This part roofs a tissue processor's reagent cupboard and rises as its upper front wall. Datum: x rearward, y left from machine centre, z from floor.

Cupboard walls, y ±333 to ±335 and x 62 to 64, end at z 672; side skins' inner faces y ±348, front returns x -275 to -273 beyond y ±333, rear returns x 273 to 275 beyond y ±327; front x -275; cover rim z 1,035. Two steel ribs, 4 mm thick and 25 high, tapering to 8 behind x 0, are welded on top at y 93 and 266, from the front wall to x 64.

On top: chamber, 250 N, M4 at x -144/-16, y 115/175, with 11.4 mm screw heads projecting below at x -80 ±41, y 145 ±41. Below: wax bath, 310 N with its wax, M4 at x -230/-100/30, y -104/278.

Openings: wax pouring, y 139 to 255, back to x -172, up to z 811, under a hood welded to the deck; filters, y -321 to -171, z 800 to 935. The filter box behind needs cupboard air; its fan draws through a 57 mm hole.

13 mm hoses rise at (-195,299), (-122,299), (-50,299), (-195,-135), (-50,-135), (-130,-245), (-72,-245); x 116, y 0/±120/±240; x 218, y ±60/±180. Solvent drips. 400 yearly.

Also through or on the deck: heater leads at (20,-128); the bath's 10 mm pipes at x 54.5, y -31/82/200; a 10 mm wax spout, welded in, at (-215,26); electronics chassis, M4 at x 252, y ±100/±308; battery, M4 at x -51/85, y -268; M4 earth stud at (205,-325).

On the front wall, as (y,z): battery switch pocket, y -277 to -181, z 738 to 779; M4 nuts for the wax opening's cover at (292,683), (114,683), (-83,683), (320,836), for door magnets at (-80,742), (-122,820) and for the filter door's button at (-246,960); M3 nuts for that door's hinge at y -316/-176, z 784. M4 passes through for the front panel at y -70/270, z 880/985, the trim strip at y ±100/±300, z 1,023.5, and the door's pivot block at y 300/320, z 864.

Roof and front wall meet along the whole width but for the wax opening, so I make them one 2 mm steel sheet with a single bend. The 363 mm upstand stiffens the deck's front edge, and the bend has no seam for solvent to enter. The wax opening cuts 116 mm out of it, so the hood there needs a continuous weld to the deck. Between the front wall and the cupboard's rear wall, 335 mm, the bare sheet would sag about 3 mm under the chamber; the two ribs carry that load. Laser cutting suits a sheet with this many holes; powder coat protects it.

The deck is 696 mm wide, filling the space between the skins; the front wall is 666, to fit between their front returns. Its rear corners stop at x 273 to clear their returns, while the middle runs on to 275.

Two millimetres gives fewer than three M4 threads, so the chamber and bath fixings are 5.4 mm holes for clinch nuts. Hoses pass through 20 mm holes, which leave room for a grommet round a 13 mm hose. Four 13 mm holes clear the chamber's screw heads, so its foot sits flat.

Six 30 mm holes under the filter box give 4,240 mm² against the 2,550 of the fan's hole, so the deck does not throttle the fan.

The part in FreeCAD (millimetres):

```python
"""Deck. The cabinet's ceiling, folded up at the front as the fascia."""

import math
import FreeCAD as App
import Part
from FreeCAD import Vector

AFT = Vector(1, 0, 0)
LEFT = Vector(0, 1, 0)
UP = Vector(0, 0, 1)


def polar(r, angle, centre=(0, 0)):
    return centre[0] + r * math.cos(math.radians(angle)), centre[1] + r * math.sin(math.radians(angle))


def grid(us, vs):
    return [(u, v) for u in us for v in vs]


THICK, THIN = 2, 1.5
CLINCH_HOLE = {3: 4.2, 4: 5.4}
FRONT, BACK, SIDE, LINER = -275, 275, 350, 333
DECK = 672
EAVES = 1035
DECK_TOP = DECK + THICK
CHUTE_Y, CHUTE_TOP, CHUTE_FOOT = (139, 255), 811, (-172, 694)
CHUTE_HOLES = [(292, 683), (114, 683), (-83, 683), (320, 836)]
STRIP, STRIP_Z, STRIP_YS = 22, 1012.5, (-300, -100, 100, 300)
BLOCK_Z, BLOCK_YS = 854, (300, 320)
PANEL_STUDS = [(270, 985), (270, 880), (-70, 985), (-70, 880)]
MAGNETS = [(FRONT - THIN, -80, 742), (FRONT, -122, 820)]
FILTER_Y = -246
FILTER_Z = 800
BOX_Y = (FILTER_Y - 77, FILTER_Y + 77)
FILTER_HINGE = (FRONT - 2, 792)
BUTTON_Z = 960
LEAF_HOLES = grid((FILTER_Y - 70, FILTER_Y + 70), [FILTER_HINGE[1] - 8])
FASCIA_HOLES = CHUTE_HOLES + [m[1:] for m in MAGNETS] + [(FILTER_Y, BUTTON_Z)]
BATH_X = (-255, 61)
BATH_Y = (-88, 262)
BATH_HOLES = grid((-230, -100, 30), (BATH_Y[0] - 16, BATH_Y[1] + 16))
TUBE_D = 10
WAX_PIPES, SPOUT = grid([BATH_X[1] - THIN - TUBE_D / 2], (200, 82, -31)), (-215, 26)
CANS = [(-195, 299, -90), (-50, 299, -90), (-195, -135, 90), (-130, -245, 180), (-50, -135, 90), (-72, -245, 0)]
FLUSH_HOLE = (-122, 299)
BOTTLES = grid([116], range(-240, 241, 120)) + grid([218], range(-180, 181, 120))
CHAMBER_AT = (-80, 145, 894)
POSTS = [polar(58, 45 + 90 * k, CHAMBER_AT) for k in range(4)]
FOOT_HOLES = grid((-64, 64), (-30, 30))
CHAMBER_HOLES = [(CHAMBER_AT[0] + x, CHAMBER_AT[1] + y) for x, y in FOOT_HOLES]
CHASSIS_FEET = grid([252], (-308, -100, 100, 308))
DECK_BOND = (205, -325)
BATTERY, BATTERY_LUGS = (17, -268), grid((-68, 68), [0])
BATTERY_HOLES, HEATER_HOLE = [(BATTERY[0] + x, BATTERY[1]) for x, _ in BATTERY_LUGS], (20, -128)
DECK_GROMMETS = [c[:2] for c in CANS] + [FLUSH_HOLE, HEATER_HOLE] + BOTTLES


def block(x0, x1, y0, y1, z0, z1):
    return Part.makeBox(x1 - x0, y1 - y0, z1 - z0, Vector(x0, y0, z0))


def round_corners(box, r, way):
    """Fillets the four edges of a box that run along way."""
    return box.makeFillet(r, [e for e in box.Edges if abs(e.tangentAt(e.FirstParameter).dot(way)) > 0.9])


def face_holes(d, centres):
    """Cutters through the fascia at each (y, z)."""
    return [Part.makeCylinder(d / 2, THICK, Vector(FRONT, y, z), AFT) for y, z in centres]


def floor_holes(d, centres):
    """Cutters through the deck at each (x, y)."""
    return [Part.makeCylinder(d / 2, THICK, Vector(x, y, DECK), UP) for x, y in centres]


def folded_sheet():
    """Fascia and deck in one sheet, with inside radius THICK."""
    def at(x, z):
        return Vector(x, -LINER, z)

    x, z = FRONT + 2 * THICK, DECK + 2 * THICK
    outer, inner = polar(2 * THICK, 225, (x, z)), polar(THICK, 225, (x, z))
    edges = [
        Part.LineSegment(at(FRONT, EAVES), at(FRONT, z)),
        Part.Arc(at(FRONT, z), at(*outer), at(x, DECK)),
        Part.LineSegment(at(x, DECK), at(0, DECK)),
        Part.LineSegment(at(0, DECK), at(0, DECK_TOP)),
        Part.LineSegment(at(0, DECK_TOP), at(x, DECK_TOP)),
        Part.Arc(at(x, DECK_TOP), at(*inner), at(FRONT + THICK, z)),
        Part.LineSegment(at(FRONT + THICK, z), at(FRONT + THICK, EAVES)),
        Part.LineSegment(at(FRONT + THICK, EAVES), at(FRONT, EAVES)),
    ]
    profile = Part.Face(Part.Wire([e.toShape() for e in edges]))
    return profile.extrude(LEFT * (2 * LINER))


plate = round_corners(block(FRONT + 12, BACK - THICK, THICK - SIDE, SIDE - THICK, DECK, DECK_TOP), THICK, UP)
back = block(0, BACK, -326, 326, DECK, DECK_TOP)
part = folded_sheet().multiFuse([plate, back]).removeSplitter()

cutters = [
    block(FRONT, CHUTE_FOOT[0], *CHUTE_Y, DECK, CHUTE_TOP),
    block(FRONT, FRONT + THICK, BOX_Y[0] + THICK, BOX_Y[1] - THICK, FILTER_Z, 935),
    round_corners(block(FRONT, FRONT + THICK, -277, -181, 738, 779), 2, AFT),
]
cutters += face_holes(CLINCH_HOLE[3], LEAF_HOLES)
cutters += face_holes(CLINCH_HOLE[4], FASCIA_HOLES)
cutters += face_holes(4.5, PANEL_STUDS + grid(STRIP_YS, [STRIP_Z + STRIP / 2]) + grid(BLOCK_YS, [BLOCK_Z + 10]))
cutters += floor_holes(20, DECK_GROMMETS)
cutters += floor_holes(30, grid((-220, -180), (FILTER_Y - 45, FILTER_Y, FILTER_Y + 45)))
cutters += floor_holes(14, WAX_PIPES)
cutters += floor_holes(TUBE_D + 0.2, [SPOUT])
cutters += floor_holes(CLINCH_HOLE[4], BATH_HOLES + CHASSIS_FEET + BATTERY_HOLES + CHAMBER_HOLES)
cutters += floor_holes(4, [DECK_BOND])
cutters += floor_holes(13, POSTS)

result = part.cut(cutters)
Part.show(result)
```
